- Drives the tool flange of a food robot from a small gearmotor.
- Gearmotor shaft: Ø10, 16.5 long from its shoulder (datum, z 0). It has a key 3 wide that stands 1.25 out of the shaft, and an M3 thread in the end for a screw with a Ø12 washer.
- Mating wheel: module 1, 41 teeth, no shift, 20°, from z 0 to 8. Centre distance 34, ratio 27:41.
- On the same axis as that wheel, a second one of Ø48 turns separately between z 9 and z 17.
- Peak torque about 2 N m, both directions, up to 400 rpm.
- The motor slides on its screws to set the mesh.
- Sealed, greased case. 300 a year.

The second wheel decides the shape. Its rim comes within 34 − 24 = 10 mm of this shaft's axis, so the 27 teeth, which are Ø29 outside, must stop below it.

They are 8 mm wide, from the shoulder up. From there a plain hub of Ø18 runs on past the second wheel with 1 mm of room. The hub brings the length to 17 mm, just over the shaft's 16.5, so the end washer clamps the pinion against the shoulder and the key is held over its whole length. Over the keyway's corners the hub still has 2.4 mm of wall.

At 2 N m the teeth carry 2 / 0.0135 = 148 N. The pinion is hobbed from 16MnCr5 and case-hardened, and its bore is ground.

CAD program (FreeCAD, mm):

```python
"""Roll pinion. The shaft's shoulder, z 0 in the brief, lies at z 66 here; up is the same way."""

import math
import FreeCAD as App
import Part
from FreeCAD import Vector

LEAD_IN = 0.5
KEY_PLAY = 0.08  # in the keyways of the motors' pinions, where retaining compound fills it


class Gear:
    def __init__(self, module, teeth, shift=0, backlash=0.075):
        self.module = module
        self.teeth = teeth
        self.shift = shift
        self.backlash = backlash  # what each tooth gives up in thickness at the pitch circle; 0.02 on this pinion
        self.pitch = module * teeth / 2
        self.tip = self.pitch + module * (1 + shift)


GEARHEAD_SHAFT = 10
ROLL_PINION = Gear(1, 27, backlash=0.02)
ROLL_BAND = (66, 74)
BEND_BAND = (75, 83)


def polar(radius, angle):
    return Vector(radius * math.cos(math.radians(angle)), radius * math.sin(math.radians(angle)), 0)


def involute(angle):
    return math.tan(angle) - angle


def spline(points):
    curve = Part.BSplineCurve()
    curve.interpolate(points)
    return curve.toShape()


def spur_outline(gear):
    """Involute teeth of 20 degrees with rounded roots; the first points along +x."""
    pressure, m = math.radians(20), gear.module
    base, root = gear.pitch * math.cos(pressure), gear.pitch - m * (1.25 - gear.shift)
    thickness = m * (math.pi / 2 + 2 * gear.shift * math.tan(pressure)) - gear.backlash

    def half(r):
        return math.degrees(thickness / 2 / gear.pitch + involute(pressure) - involute(math.acos(min(base / r, 1))))

    start, step = max(base + 0.02 * m, root + 0.28 * m), 360 / gear.teeth
    radii = [start + (gear.tip - start) * share for share in (0, 0.12, 0.35, 0.65, 1)]
    edges = []
    for k in range(gear.teeth):
        rising, falling = ([polar(r, k * step + side * half(r)) for r in radii] for side in (-1, 1))
        edges += [
            spline(rising),
            Part.Arc(rising[-1], polar(gear.tip, k * step), falling[-1]).toShape(),
            spline(falling[::-1]),
            Part.Arc(falling[0], polar(root, (k + 0.5) * step), polar(start, (k + 1) * step - half(start))).toShape(),
        ]
    return Part.Face(Part.Wire(edges))


def rims(shape, radius, heights):
    """The full circles of this radius about the axis, at these heights."""
    return [
        e for e in shape.Edges
        if isinstance(e.Curve, Part.Circle)
        and abs(e.Curve.Radius - radius) < 1e-4
        and any(abs(e.Curve.Center.z - z) < 1e-4 for z in heights)
    ]


GEARHEAD_KEY = (3 + KEY_PLAY, GEARHEAD_SHAFT / 2 + 1.4)
PINION_HUB = 18

bore, hub, (low, high) = GEARHEAD_SHAFT / 2, PINION_HUB / 2, ROLL_BAND
top = BEND_BAND[1]

# Toothed band and hub
teeth = spur_outline(ROLL_PINION).extrude(Vector(0, 0, high - low))
teeth.translate(Vector(0, 0, low))
pinion = teeth.fuse(Part.makeCylinder(hub, top - low, Vector(0, 0, low)))

# Bore, with its chamfers and the hub's lead-in
pinion = pinion.cut(Part.makeCylinder(bore, top - low + 2, Vector(0, 0, low - 1))).removeSplitter()
pinion = pinion.Solids[0]
pinion = pinion.makeChamfer(0.3, rims(pinion, bore, (low, top)))
pinion = pinion.makeChamfer(LEAD_IN, rims(pinion, hub, (top,)))

# Keyway
key_width, key_reach = GEARHEAD_KEY
keyway = Part.makeBox(key_reach, key_width, top - low + 2, Vector(0, -key_width / 2, low - 1))

result = pinion.cut(keyway)
Part.show(result)
```
